Two fingers work this trigger on a hand-held spray gun, thousands of times a day. Sizes are in mm from the axle's centre.

- Axle: 4.9 across, heads 23.1 apart; the gun's body between them is 19 wide
- Ahead of the axle the body runs on over the stem, its underside 19.5 below; the trigger's front must end under it
- Valve stem: 6.9 across, centred 28.5 below; its end rests 8 ahead and must be pushed back 5. At full pull it resists with 62 N, about 31 below the axle
- A fixed sleeve round the stem, 12.4 across, ends the pull
- A 3.0 needle runs forward out of the stem's centre and must pass
- The grip's front slopes from 4 behind at 15 below to 19 behind at 89 below; a finger rest lies 98 below
- At most 35 N at the middle of the finger area
- Bears 80 N anywhere on that area
- Smooth to the hand, thinner-proof
- 8,000 a year

A thin shell is stiff and light here, so the trigger is a channel pressed from 1.5 mm S355 steel sheet, polished and chromed. Its holes are pierced after forming, which keeps them true to each other.

Two cheeks, 22.7 mm across outside, straddle the body with 0.35 mm a side and leave 0.4 mm between the axle's heads. Lower down the channel narrows to 17 mm with 7 mm corners for the fingers, and the tip curves forward.

It reaches 96.5 mm below the axle, just above the finger rest. The middle of the finger area is then about 69 mm down, and the pull is 62 × 31 / 69 = 28 N. With 80 N at the tip the axle carries about 170 N, and the cheeks, 10 mm wide where they leave the front, see about 70 MPa.

A slot 4.4 mm wide and 11 mm long lets the needle through with 0.7 mm a side. The metal beside it pushes the stem, and with 80 N at the tip it bends at about 170 MPa, under half of the steel's yield.

The part in FreeCAD (millimetres):

```python
"""Trigger. X runs back from the nozzle's tip and Z up from the needle's axis; the axle's centre is at x = PIVOT_X, z = PIVOT_Z."""

import math

import FreeCAD as App
import Part
from FreeCAD import Vector

PIVOT_X = 77.5
PIVOT_Z = 28.5
STEM_X = 69.5
SHEET, TRIGGER_W, CHEEK_W, WEB_TOP_Z = 1.5, 22.7, 11, 8.2
TRIGGER_X = STEM_X - SHEET
TRIGGER = [(-13, TRIGGER_X, TRIGGER_W, 4.5), (-24, TRIGGER_X + 0.5, 17, 7), (-54, TRIGGER_X, 17, 7), (-62, TRIGGER_X - 2.5, 17, 7), (-68, TRIGGER_X - 8.5, 17, 7)]
TRIGGER_BACK = [(81, -14), (79, -24), (77, -61), (68, -68)]
SLOT_W, SLOT_L, SLOT_Z, PIVOT_HOLE_D = 4.4, 11, -2, 5.2
AXLE_L = TRIGGER_W + 0.4


def trigger_form(inset):
    """The solid whose front and sides are the trigger's outside (inset 0) or inside (inset SHEET)."""
    def section(z, x, width, radius, slope=0):
        front = x + inset * (1 + slope ** 2) ** 0.5
        back = PIVOT_X + 20
        w = width / 2 - inset
        r = radius - inset
        m = r * (1 - math.sqrt(0.5))
        front_left, front_right = Vector(front, w - r, z), Vector(front, r - w, z)
        side_left, side_right = Vector(front + r, w, z), Vector(front + r, -w, z)
        back_left, back_right = Vector(back, w, z), Vector(back, -w, z)
        return Part.Wire([
            Part.LineSegment(front_left, front_right).toShape(),
            Part.Arc(front_right, Vector(front + m, m - w, z), side_right).toShape(),
            Part.LineSegment(side_right, back_right).toShape(),
            Part.LineSegment(back_right, back_left).toShape(),
            Part.LineSegment(back_left, side_left).toShape(),
            Part.Arc(side_left, Vector(front + m, w - m, z), front_left).toShape(),
        ])

    web, neck, blade, bend, tip = TRIGGER
    slope = (bend[1] - tip[1]) / (bend[0] - tip[0])
    upper = Part.makeLoft(
        [section(PIVOT_Z + CHEEK_W, *web[1:]), section(*web), section(*neck), section(*blade)], True, True
    )
    lower = Part.makeLoft(
        [section(*blade), section(*bend, slope / 1.5), section(*tip, slope * 1.2)], True, False, False, 8
    )
    return upper.fuse(lower)


front, back, tip = PIVOT_X - CHEEK_W / 2, PIVOT_X + CHEEK_W / 2, TRIGGER[-1]
outline = [Vector(x, -TRIGGER_W, z) for x, z in [
    (front, PIVOT_Z), (front, WEB_TOP_Z), (tip[1] + 0.8, WEB_TOP_Z), (tip[1] + 0.8, tip[0]),
    *TRIGGER_BACK[::-1], (back, PIVOT_Z),
]]
top = Part.Arc(outline[-1], Vector(PIVOT_X, -TRIGGER_W, PIVOT_Z + CHEEK_W / 2), outline[0])
side = Part.Face(Part.Wire(Part.makePolygon(outline).Edges + [top.toShape()]))
side = side.extrude(Vector(0, 2 * TRIGGER_W, 0))
# the three bends of the back
bends = [
    edge for edge in side.Edges
    if any((edge.CenterOfMass - Vector(x, 0, z)).Length < 0.001 for x, z in TRIGGER_BACK[:3])
]
side = side.makeFillet(12, bends)

r, h = SLOT_W / 2, (SLOT_L - SLOT_W) / 2
a, b = Vector(TRIGGER_X, -r, SLOT_Z - h), Vector(TRIGGER_X, r, SLOT_Z - h)
c, d = Vector(TRIGGER_X, r, SLOT_Z + h), Vector(TRIGGER_X, -r, SLOT_Z + h)
slot = Part.Face(Part.Wire([
    Part.Arc(a, Vector(TRIGGER_X, 0, SLOT_Z - SLOT_L / 2), b).toShape(),
    Part.LineSegment(b, c).toShape(),
    Part.Arc(c, Vector(TRIGGER_X, 0, SLOT_Z + SLOT_L / 2), d).toShape(),
    Part.LineSegment(d, a).toShape(),
])).extrude(Vector(SHEET, 0, 0))
pivot_hole = Part.makeCylinder(
    PIVOT_HOLE_D / 2, AXLE_L, Vector(PIVOT_X, -AXLE_L / 2, PIVOT_Z), Vector(0, 1, 0)
)

trigger = (
    trigger_form(0)
    .cut(trigger_form(SHEET))
    .common(side)
    .cut(slot)
    .cut(pivot_hole)
)

result = trigger
Part.show(result)
```
